**Job:** the housing round a motor's commutator. It holds two brush cartridges and lets the leads out. 500 a year.

**Neighbours**, from the front end; angles clockwise seen from the front:
- Front: a 57.95 mm register enters 6 mm. A 2 mm dowel at 90° and 27.3 mm radius sets the angle.
- Rear: the cover seats at 36 mm, with a 50.95 mm spigot 3 mm long.
- Brush cartridges at 0° and 180°, axes at 18.5 mm: 19.95 mm bodies, with 22 mm heads that seat 30.5 mm from the motor's axis. An M3 × 8 set screw, parallel to that axis at 28.2 mm radius, locks each from the rear.
- Grommet at 288° and 18.5 mm: 11.1 mm neck, 4.8 mm groove, 15.9 mm lips.
- Two M3 bolts run inside at 22.5 mm radius.

**Room:** a 6 mm wide key must pass along four bolt axes, 35 mm from the motor's axis.

The leads are joined inside, so the case is a tube open at both ends. It is turned from 6061-T6 tube, with register and bore in one chucking, then cross-bored and anodised.

It is 62 mm outside and 51 mm inside. The 5.5 mm wall is set by the lengthwise set screws: it leaves 1.2 mm inside and 1.3 mm outside each 3 mm hole, or 0.8 mm under the spot face. The outside still leaves 4 mm beside each bolt axis, 1 mm more than the key needs. The bore clears the inner bolts by 1.5 mm.

Each cartridge has a 20 mm port. A spot face at 30.5 mm radius cuts a flat about 11 mm wide across the round wall, so the head bears in front of and behind the port.

At the grommet a deeper spot face, at 29.6 mm, thins the wall to 4.1 mm at mid-hole, close to the groove's width.

The model, in OpenSCAD:

```openscad
// Brush case. Open at the rear, where the leads are joined and tied before the armature goes in.

$fn = 96;
eps = 0.01;

EDGE = 0.3;
PLATE_T = 5;
DOWEL_D = 2;
DOWEL_R = 27.3;
DOWEL_TURN = 90;
DOWEL_DRILL = 3.1;
COMMUTATOR_D = 24;
CASE_L = 80;
POLE_TURNS = [0, 180];
REAR_CASE_D = 62;
REAR_CASE_ID = 51;
REAR_CASE_L = 36;
REGISTER_D = 58;
REGISTER_H = 6;
BRUSH_Y = 97.5;
BRUSH_L = 14;
SPRING_L = 9;
SLEEVE_GAP = 1.2;
DISC_T = 1;
SLEEVE_FOOT_H = 7.3;
HOLDER_D = 20;
HOLDER_SEAT = 30.5;
HOLDER_SPOT_D = 23;
KEY_D = 3;
KEY_R = 28.2;
CAP_L = 5;
LEAD_TURN = 288;
LEAD_HOLE_D = 11.1;
LEAD_SEAT = 29.6;
LEAD_SPOT_D = 17;
REAR_CASE_Y = PLATE_T + CASE_L - REGISTER_H;
BRUSH_Z = BRUSH_Y - REAR_CASE_Y;
SLEEVE_R = COMMUTATOR_D / 2 + SLEEVE_GAP;
SPRING_R = COMMUTATOR_D / 2 + BRUSH_L;
DISC_R = SPRING_R + SPRING_L;
CAP_R = DISC_R + DISC_T;
HOLDER_H = CAP_R + CAP_L - HOLDER_SEAT;
HOLDER_IN = HOLDER_SEAT - SLEEVE_R - SLEEVE_FOOT_H;

// Places children r from the axis with their z pointing outward.
module radial(z, turn, r) {
    translate([0, 0, z])
        rotate([0, 90, turn])
            translate([0, 0, r])
                children();
}

module case() {
    outer = REAR_CASE_D / 2;
    inner = REAR_CASE_ID / 2;
    register = REGISTER_D / 2;

    rotate_extrude($fn = 192)
        polygon([
            [register + EDGE, 0],
            [outer - EDGE, 0],
            [outer, EDGE],
            [outer, REAR_CASE_L - EDGE],
            [outer - EDGE, REAR_CASE_L],
            [inner + EDGE, REAR_CASE_L],
            [inner, REAR_CASE_L - EDGE],
            [inner, REGISTER_H],
            [register, REGISTER_H],
            [register, EDGE]
        ]);
}

module port(turn, seat, diameter, spot) {
    radial(BRUSH_Z, turn, seat) {
        translate([0, 0, -HOLDER_IN])
            cylinder(d = diameter, h = HOLDER_IN + eps);
        cylinder(d = spot, h = HOLDER_H);
    }
}

module keys() {
    for (turn = POLE_TURNS)
        rotate([0, 0, turn])
            translate([KEY_R, 0, BRUSH_Z])
                cylinder(d = KEY_D, h = REAR_CASE_L);
}

module dowel() {
    rotate([0, 0, DOWEL_TURN])
        translate([DOWEL_R, 0, REGISTER_H - eps])
            cylinder(d = DOWEL_D, h = DOWEL_DRILL + eps);
}

difference() {
    case();
    for (turn = POLE_TURNS)
        port(turn, HOLDER_SEAT, HOLDER_D, HOLDER_SPOT_D);
    port(LEAD_TURN, LEAD_SEAT, LEAD_HOLE_D, LEAD_SPOT_D);
    keys();
    dowel();
}
```
